- 600 pieces a year, three on each transformer cover.
- Job: a level seat for a 10 kV porcelain bushing, on top of a 10 mm mild-steel cover. Datum: the bushing's axis and the cover's top.
- The cover has a 74 mm hole there. The bushing's 69 mm spigot passes through it.
- A flat gasket, 100 mm outside and 69 mm inside, is squeezed on this piece by the porcelain's 120 mm flange.
- Three M10 weld studs stand on a 160 mm circle. Each draws down a claw whose heel presses on this piece out to 97 mm from the axis.
- Neighbouring bushings are 310 mm away.
- Load: 500 N of cable pull tilts the bushing with about 140 N m. The oil below may reach 30 kPa.
- One conductor with 115 A passes through. Outdoors.

Gasket, studs and claw heels all need one flat face, so the seat is a single ring laser-cut from 6 mm plate. At 115 A the stem's field is weak enough for mild steel, which welds to the cover and takes the same paint.

The hole repeats the cover's 74 mm and leaves the 69 mm spigot 2.5 mm of play a side. The outside is 206 mm. The claws' heels end at a radius of 97 mm, so they stay 6 mm inside the edge and clear of the weld. Between neighbouring seats 104 mm of cover remains.

The 6 mm of height also lifts the gasket above any water that lies on the cover. The ring needs no stud holes, as the studs are welded to its face.

CAD program (CadQuery, mm):

```python
"""HV seat."""

import cadquery as cq

SEAT_T = 6
outside = 206
bore = 74
height = SEAT_T

result = cq.Workplane("XY").circle(outside / 2).circle(bore / 2).extrude(height)
```
